- Covers the encoder at the rear of a servo motor and carries the signal receptacle.
- Datum: the cover's mouth and the shaft axis; depths run rearward.
- Bracket: a 79.9 mm pilot reaches 3.2 into the mouth; M4 threads on a 96 mm circle at 45°; a flat gasket lies between.
- Encoder: 59.4 mm across, ends at depth 33.5. Its spring plate, at depth 3.2 to 3.5, is 76 mm across, and the screw heads on it reach depth 5.9.
- Receptacle on top: centred at depth 19.2, seat 65 above the axis. Flange 38 square, M3 screws 29.4 apart in a square, 29 mm tail.
- Nine wires of 1.2 mm run from the encoder up to the receptacle, with slack.
- Room: 60 mm of depth, within a 130 mm square.
- IP67, among oil and coolant.
- 6,000 a year.

The cover must be tight, hold threads and protect a glass disc, and it has a drum and a tower in one shape. That makes it a die casting in A380, milled only at the mouth and the tower and then painted.

The drum is 85 mm across with 3 mm walls, and its mouth is bored to 80 mm for the pilot. The receptacle sets the length: half its 38 mm flange behind depth 19.2 ends at 38.2. With a 2.5 mm end wall, that leaves 2.2 mm behind the encoder.

The tower's roof is about 7 mm thick where the M3 screws go, so their threads end blind and let no water in. Between the screws a channel 22 mm wide thins the roof to about 4 mm and gives the wires room for their slack.

Four lugs, 5 mm thick, take the M4 screws outside the sealed rim.

CAD program (OpenSCAD, mm):

```openscad
// Encoder cover.

$fn = 96;
eps = 0.01;

FRAME = 130;
AXIS_H = FRAME / 2;
BODY_L = 185;
STOCK = 0.5;  // on the cast faces that are machined
GASKET_GAP = 0.8;  // a gasket as squeezed
FLANGE_T = 12;
HOUSING_L = 127;
HOUSING_END = -FLANGE_T - HOUSING_L;
REAR_T = 7;
COVER_PILOT_D = 80;
COVER_PILOT_H = 4;
COVER_SCREW_R = 48;
COVER_AT = HOUSING_END - REAR_T - GASKET_GAP;
COVER_L = BODY_L + COVER_AT;
COVER_D = 85;
COVER_WALL = 3;
TOWER_W = 42;
TOWER_ROOF = 7.5;
CHANNEL_W = 22;
CHANNEL_ROOF = 3.5;  // the roof is thinner between the receptacle's screws
LUG_D = 12;
LUG_T = 5;
SIGNAL_AT = -166;
TOWER_THREAD = 4.8;
SIGNAL_HOLES = 29.4;
SIGNAL_TAIL = 29;
COVER_HOLE = SIGNAL_TAIL + 1;
COVER_PILOT_DEPTH = COVER_PILOT_H;
COVER_LEAD_IN = 0.4;

function arc(centre, r, start, end, steps = 24) =
    [for (k = [0:steps]) let (a = start + (end - start) * k / steps)
        centre + r * [cos(a), sin(a)]];

// The encoder's drum with the tower that carries its receptacle.
// All sides are moved inwards by inset.
function keyhole(d, width, height, inset = 0) =
    let (
        corner = 2.5,
        neck = 6,
        x = width / 2 + neck,
        y = sqrt(pow(d / 2 + neck, 2) - x * x),
        a = atan2(y, x),
        steps = 150,
        cx = width / 2 - corner,
        cy = height - corner
    )
    concat(
        [for (k = [1:steps - 1]) let (b = 180 - a + (180 + 2 * a) * k / steps)
            (d / 2 - inset) * [cos(b), sin(b)]],
        arc([x, y], neck + inset, 180 + a, 180),
        arc([cx, cy], corner - inset, 0, 90),
        arc([-cx, cy], corner - inset, 90, 180),
        arc([-x, y], neck + inset, 0, -a)
    );

// A keyhole with draft, from the stock up to top, where its edge is rounded.
module drafted_keyhole(d, width, height, top, taper, radius) {
    steps = 24;
    centre = (top - radius + STOCK) * tan(taper) + radius / cos(taper);
    // height and inset of each layer
    layers = concat(
        [[-STOCK, 0]],
        [for (k = [0:steps]) let (a = taper + (90 - taper) * k / steps)
            [top - radius + radius * sin(a), centre - radius * cos(a)]]
    );
    n = len(keyhole(d, width, height));
    last = len(layers) - 1;
    polyhedron(
        points = [for (l = layers) for (p = keyhole(d, width, height, l[1])) [p[0], p[1], l[0]]],
        faces = concat(
            [[for (j = [0:n - 1]) j]],
            [for (i = [0:last - 1]) for (j = [0:n - 1]) let (m = (j + 1) % n)
                [i * n + j, (i + 1) * n + j, (i + 1) * n + m]],
            [for (i = [0:last - 1]) for (j = [0:n - 1]) let (m = (j + 1) % n)
                [i * n + j, (i + 1) * n + m, i * n + m]],
            [[for (j = [n - 1:-1:0]) last * n + j]]
        ),
        convexity = 6
    );
}

module lug() {
    h = LUG_T + STOCK;
    hull()
        for (x = [-4, 4])
            translate([COVER_SCREW_R - 4 + x, 0, -STOCK])
                cylinder(h = h, r1 = LUG_D / 2, r2 = LUG_D / 2 - h * tan(3));
}

module channel() {
    h = COVER_L - 2.5 + STOCK;
    r = 2.5;
    y = AXIS_H - CHANNEL_ROOF;
    hull()
        for (x = [-1, 1], cy = [y - r, y - 2 * TOWER_ROOF + r])
            translate([x * (CHANNEL_W / 2 - r), cy, -STOCK])
                cylinder(h = h, r1 = r, r2 = r - h * tan(1.6));
}

module cast_encoder_cover() {
    difference() {
        union() {
            drafted_keyhole(COVER_D, TOWER_W, AXIS_H + 1, COVER_L, 1, 1.5);
            for (a = [45:90:315])
                rotate([0, 0, a]) lug();
        }
        drafted_keyhole(COVER_D - 2 * COVER_WALL, TOWER_W - 2 * COVER_WALL + 0.6,
                        AXIS_H - TOWER_ROOF + 0.6, COVER_L - 2.5, 1.6, 1);
        channel();
        // machined flange face
        translate([-100, -100, -10]) cube([200, 200, 10]);
        // machined face under the encoder receptacle
        translate([-50, AXIS_H, -10]) cube([100, 10, COVER_L + 20]);
    }
}

// Tapped down from z = 0, and drilled a good pitch and a half deeper.
module blind_thread(d, pitch, depth) {
    core = d - pitch;
    deep = depth + 1.5 * pitch + 0.05;
    rotate_extrude()
        polygon([
            [0, eps], [d / 2, eps], [d / 2, -depth], [core / 2, -depth],
            [core / 2, -deep], [0, -deep - core / 2 / tan(70)]
        ]);
}

module pilot() {
    r = COVER_PILOT_D / 2;
    rotate_extrude($fn = 192)
        polygon([
            [0, -eps], [r + COVER_LEAD_IN + eps, -eps], [r, COVER_LEAD_IN],
            [r, COVER_PILOT_DEPTH], [0, COVER_PILOT_DEPTH]
        ]);
}

difference() {
    cast_encoder_cover();
    pilot();
    for (a = [45:90:315])
        rotate([0, 0, a])
            translate([COVER_SCREW_R, 0, -eps])
                cylinder(h = LUG_T + 2 * eps, d = 4.5);
    // under the encoder receptacle
    translate([0, AXIS_H, COVER_AT - SIGNAL_AT])
        rotate([-90, 0, 0]) {
            translate([0, 0, -TOWER_ROOF - 1.5])
                cylinder(h = TOWER_ROOF + 1.5 + eps, d = COVER_HOLE);
            for (x = [-1, 1], y = [-1, 1])
                translate([x * SIGNAL_HOLES / 2, y * SIGNAL_HOLES / 2, 0])
                    blind_thread(3, 0.5, TOWER_THREAD);
        }
}
```
